An operator shifts a printing table's top by hand with three of these screws, 180 a year in all. Each turns in a fixed housing and drives a brass nut. Datum: the housing's centre, positive toward the operator.
- Housing: 60 long, with a pocket from -17 to 17. Bore 8 through the far wall, 11 through the near wall.
- Nut: M10 x 1, 24 long, moving 5 each way from the centre.
- The table's skirt hangs with its outer face at 60 and moves 5 either way with the nut. It has a slot 16 high for the spindle.
- Axial load 140 N, from a spring that takes up play. End play must stay under 0.2.
- Turned by fingers, which may be inky. The spindle has to go in from the operator's side.

Going in from one side sets the order of diameters: an 8 mm journal first, then the M10 thread, which passes the 11 bore, then an 11 mm journal. Both journals are 0.05 under size. A 14 mm shoulder meets the housing's near face, and a clip in a 6 mm groove holds the far end, leaving about 0.15 of end play.

The thread runs from -15 to 15. Beyond it an 8.5 undercut reaches 17.5, so the nut can come right to the pocket's end at 17 without jamming on the journal.

The shank passes the skirt's slot, and the 25 mm knob starts at 72, still 7 clear when the skirt has come 5 nearer. Against 140 N the fine thread needs only about 0.13 N m. The spring also pulls the shoulder onto the housing, whose rubbing takes as much again (140 N x 0.15 x 6.25 mm). That makes about 0.26 N m, or 21 N at the knob's rim, still easy for fingers.

It is turned in one piece from free-cutting steel and nickel plated against ink.

CAD program (CadQuery, mm):

```python
"""Adjuster spindle. Journals of 8 and 11, an M10 x 1 thread between them, a groove for a DIN 6799 clip and a knurled knob."""

import cadquery as cq


def pair(size, centre=0):
    """Two values, size apart."""
    return centre - size / 2, centre + size / 2


PLAY = 0.05
REGISTER_TRAVEL = 5
ADJUSTER = (60, 50)
REGISTER_NUT = 24
SPINDLE_KNOB = (25, 14)
SPINDLE_SHANK = (14, 42)


def turned(*profile):
    """A profile of (diameter, z) points revolved about z."""
    points = [(d / 2, z) for d, z in profile]
    return cq.Workplane("XZ").polyline(points).close().revolve(360, (0, 0), (0, 1))


def stepped(start, *steps):
    """A shaft along z from start; each step is a diameter and the z at which it ends."""
    profile, z = [(0, start)], start
    for d, end in steps:
        profile += [(d, z), (d, end)]
        z = end
    return turned(*profile, (0, z))


SPINDLE_THREAD = pair(REGISTER_NUT + 2 * REGISTER_TRAVEL - 4)

end = ADJUSTER[0] / 2
shank = end + SPINDLE_SHANK[1]
result = (
    stepped(-end - 4, (8 - PLAY, -end - 0.8), (6, -end - PLAY), (8 - PLAY, SPINDLE_THREAD[0]), (10, SPINDLE_THREAD[1]), (8.5, SPINDLE_THREAD[1] + 2.5),
            (11 - PLAY, end + PLAY), (SPINDLE_SHANK[0], shank), (SPINDLE_KNOB[0], shank + SPINDLE_KNOB[1]))
    .faces("<Z or >Z").edges().chamfer(0.5)
)
```
